The standing arm of a spot welding gun: it carries current, force and cooling water to one electrode. Datum: rear screw axis at the transformer's contact face, x forward, z up.
- Transformer pad: x −33 to 113, 60 mm wide, with M12 threads at x 0 and 98. Each screw holds 30 kN.
- Electrode socket: opens downward at x 48, z −260. Taper 19 mm, 1 in 10, 25 mm long.
- Electrode tip: z −297, pushed rearward with 2.2 kN.
- The electrode's 6 mm water tube stands 58 mm up into the arm. Water goes in through it and returns round it; M10 × 1 fittings on one side face.
- Below z −45 the moving arm swings just forward of x 85. Its conductor is 600 mm²; don't be narrower.
- The contact must stay pressed over its whole face.
- 200 a year.

Current decides the material: copper, cut from 40 mm plate and milled all round.

The leg stands between the two screws, so neither end of the contact lifts. Two screws press 60 kN on about 5,550 mm², 10.8 MPa on average. They sit 9 mm forward of the pad's middle, which puts more pressure at the front. That is where the weld force, 2.2 kN × 0.30 m, takes off 4.6 MPa. The lowest pressure, about 7 MPa, is at the rear edge at rest.

The heel is 55 mm deep at the rear screw and the toe 25 mm at the front one. Below the heel the leg is 47 mm wide and bends with 2,200 × 242 / 14,700 = 36 MPa. The hardened alloy CuCr1Zr takes that; annealed copper would have little in hand. At the socket some 750 mm² remain for the current.

Above the taper a 12 mm chamber takes the returning water to the lower port. A 6 mm bore above it grips the tube and leads to the upper one.

The part in build123d (millimetres):

```python
"""Fixed arm. Its leg stands between its two screws. At 30 kN each they keep 6 MPa or more on all of the contact face, with or without the weld force.
The brief's datum, the rear screw's axis at the contact face, lies here at x 88, z -130."""

from build123d import *

CLEAR = {3: 3.4, 4: 4.5, 5: 5.5, 6: 6.6, 8: 9, 10: 11, 12: 13.5, 16: 17.5, 20: 22}
GUN_ARM_T = 40
PAD_Z, FIXED_ARM_SCREWS, FIXED_ARM_SEATS = -130, [(88, 0), (186, 0)], (-185, -155)  # a screw in the heel and one in the toe
ARM_TIP_Z = (-390, -393.5)
ELECTRODE_X = (136, 210)
ELECTRODE_TAPER = (19, 25)
WATER_TUBE = (6, 58)
WATER_ROOM = (12, 48)
WATER_PORTS = (65, 40)
FIXED_ARM = [(55, PAD_Z), (55, FIXED_ARM_SEATS[0]), (118, FIXED_ARM_SEATS[0], 12), (114, -364, 20), (123, ARM_TIP_Z[0]), (149, ARM_TIP_Z[0]), (155, -368, 20), (156, -336, 30), (167, -305, 30),
             (165, FIXED_ARM_SEATS[1], 6), (201, FIXED_ARM_SEATS[1]), (201, PAD_Z)]
TOP = Plane.XY
NEAR = Plane.XZ
CUT = Mode.SUBTRACT


def outline(corners, inset=0):
    """A polygon through corners (u, v) or (u, v, radius)."""
    with BuildSketch() as sketch:
        points = [c[:2] for c in corners]
        clockwise = sum(a[0] * b[1] - a[1] * b[0] for a, b in zip(points, points[1:] + points[:1])) < 0
        Polygon(*(points[::-1] if clockwise else points), align=None)
        for u, v, radius in (c for c in corners if len(c) > 2 and c[2]):
            fillet(sketch.vertices().sort_by_distance((u, v, 0))[0], radius)
        if inset:
            offset(amount=-inset)
    return sketch.sketch


def prism(plane, sketch, start, end, draft=0, edge=0, mode=Mode.ADD):
    """Extrudes a sketch between two levels of a plane; it narrows by draft and its far edge is rounded."""
    with BuildPart() as slab:
        extrude(sketch, amount=abs(end - start), dir=(0, 0, 1), taper=draft)
        if edge:
            fillet(slab.faces().sort_by(Axis.Z)[-1].edges(), edge)
    solid = slab.part if end > start else slab.part.mirror(Plane.XY)
    add(solid.moved(plane.offset(start).location), mode=mode)


def discs(plane, d, start, end, at=((0, 0),), mode=Mode.ADD):
    low = plane.offset(min(start, end))
    add([Solid.make_cylinder(d / 2, abs(end - start), low.shift_origin(low.from_local_coords(p))) for p in at], mode=mode)


def holes(plane, d, start, end, at=((0, 0),)):
    discs(plane, d, start, end, at, CUT)


def revolved(points, plane=TOP, at=(0, 0), mode=Mode.ADD):
    """Revolves corners (radius, level) or (radius, level, fillet) about a plane's normal."""
    section = outline(points).moved(Plane.XZ.location)
    with BuildPart() as body:
        revolve(section.faces(), Axis.Z)
    add(body.part.moved(plane.location * Pos(*at)), mode=mode)


def water_ports(which):
    return [(ELECTRODE_X[which], ARM_TIP_Z[which] + rise) for rise in WATER_PORTS]


def gun_arm(corners, which):
    """A copper arm with the taper socket of its electrode: water goes down the electrode's tube, and comes back round it."""
    at, tip, (d, length) = (ELECTRODE_X[which], 0), ARM_TIP_Z[which], ELECTRODE_TAPER
    prism(NEAR, outline(corners), -GUN_ARM_T / 2, GUN_ARM_T / 2)
    revolved([(0, tip), (d / 2, tip), ((d - (length + 2) / 10) / 2, tip + length + 2), (0, tip + length + 2)], TOP, at, CUT)
    holes(TOP, WATER_ROOM[0], tip, tip + WATER_ROOM[1], [at])
    holes(TOP, WATER_TUBE[0], tip, tip + WATER_PORTS[0], [at])
    holes(NEAR, 10, -GUN_ARM_T / 2, 9 - GUN_ARM_T / 2, water_ports(which))  # M10 x 1
    for port, floor in zip(water_ports(which), (WATER_TUBE[0] + 1, 0)):
        holes(NEAR, 9, -GUN_ARM_T / 2, floor, [port])


with BuildPart() as arm:
    gun_arm(FIXED_ARM, 0)
    for at, level in zip(FIXED_ARM_SCREWS, FIXED_ARM_SEATS):
        holes(TOP, CLEAR[12], PAD_Z, level, [at])

result = arm.part
```
